- Turns the input of a small planetary gearhead in a robotic thumb. 300 needed yearly.
- Datum: gearhead's face, heights along its axis (mm).
- Input shaft: 2 across, with a flat 0.8 from the axis from height 2.3 up to its end at 5.3. The gearhead can't take a pressing force.
- Mounting plate: height 0 to 3.6, with a 4.03 bore round the shaft. The gearhead's boss fills this bore up to 0.8.
- Mate: bronze idler, 15 teeth, module 0.3, 20°, axis 7.5 away, height 3.8 to 5.3. It turns at 22,400 rpm; the input must turn at 9,600.
- A wall stands 5.75 from the axis; the roof is at 5.5.
- Torque: 14 mN m peak, both ways. Greased and enclosed.

The speeds ask for 15 × 22,400 / 9,600 = 35 teeth, and 0.3 × (35 + 15) / 2 gives the 7.5 mm centre distance. The tips reach 5.55 mm, 0.2 mm inside the wall.

A press fit would load the gearhead, so the gear slips on by hand and is bonded. Its D-shaped bore is 2.05 mm across, with the flat at 0.825 mm. The flat carries the torque and the adhesive only takes up the play.

A rim 1.5 mm wide would hold the flat over half its length. A hub, 3.6 mm across and 1.5 mm long, reaches down into the plate's bore with 0.2 mm of space round it. Gear and hub together use all 3 mm of the flat, and the hub stops on the flat's end, which sets the height. At peak the flat's edge, 0.6 mm from the axis, bears about 14 / 0.6 = 23 N.

Stainless 303 is turned, broached and hobbed; it runs well against the bronze idler.

The part in CadQuery (millimetres):

```python
"""Transfer gear. The underside of its toothed rim lies on z = 0, which is 3.8 above the gearhead's face; the hub reaches down from there."""

from math import acos, cos, degrees, pi, radians, sin, sqrt, tan
import cadquery as cq


def polar(radius, angle, about=(0, 0)):
    return about[0] + radius * cos(radians(angle)), about[1] + radius * sin(radians(angle))


BOND = 0.05                     # the bore is so much wider than the shaft: a glue line of 0.025 on each side
FLANK = 20
HEAD_INPUT_D = 2
HEAD_INPUT_FLAT = 0.8
SPUR_MODULE = 0.3
SPUR_BACKLASH = 0.04
SPUR_W = 1.5
TRANSFER_TEETH = 35
TRANSFER_HUB = (3.6, 1.5)


def spur_outline(teeth):
    """Involute teeth, of which one points along +x."""
    pitch_r = SPUR_MODULE * teeth / 2
    base, root = pitch_r * cos(radians(FLANK)), pitch_r - 1.25 * SPUR_MODULE
    involute = lambda radius: tan(acos(base / radius)) - acos(base / radius)
    half = lambda radius: degrees((pi * SPUR_MODULE - SPUR_BACKLASH) / (4 * pitch_r) + involute(pitch_r) - involute(radius))
    radii = (max(base, root + 0.05), pitch_r + SPUR_MODULE / 4, pitch_r + SPUR_MODULE)
    pitch, foot = 360 / teeth, half(radii[0])
    gear = cq.Workplane("XY").moveTo(*polar(root, -foot))
    for k in range(teeth):
        turn = k * pitch
        low, high = ([polar(radius, turn + way * half(radius)) for radius in radii] for way in (-1, 1))
        gear = (
            gear.lineTo(*low[0])
            .threePointArc(low[1], low[2])
            .lineTo(*high[2])
            .threePointArc(high[1], high[0])
            .lineTo(*polar(root, turn + foot))
            .threePointArc(polar(root, turn + pitch / 2), polar(root, turn + pitch - foot))
        )
    return gear.close()


def input_section(play=0):
    """Across the gearhead's input, which has a flat toward +x; with play, the bore that slips over it."""
    radius, flat = (HEAD_INPUT_D + play) / 2, HEAD_INPUT_FLAT + play / 2
    corner = sqrt(radius**2 - flat**2)
    return (
        cq.Workplane("XY")
        .moveTo(flat, -corner)
        .lineTo(flat, corner)
        .threePointArc((-radius, 0), (flat, -corner))
        .close()
    )


def make_transfer_gear():
    """Slips onto the gearhead's input by hand, down to the end of the flat that turns it, and is bonded."""
    hub = cq.Workplane("XY").circle(TRANSFER_HUB[0] / 2).extrude(-TRANSFER_HUB[1])
    bore = input_section(BOND).extrude(SPUR_W + TRANSFER_HUB[1], both=True)
    return spur_outline(TRANSFER_TEETH).extrude(SPUR_W).union(hub).cut(bore)


result = make_transfer_gear()
```
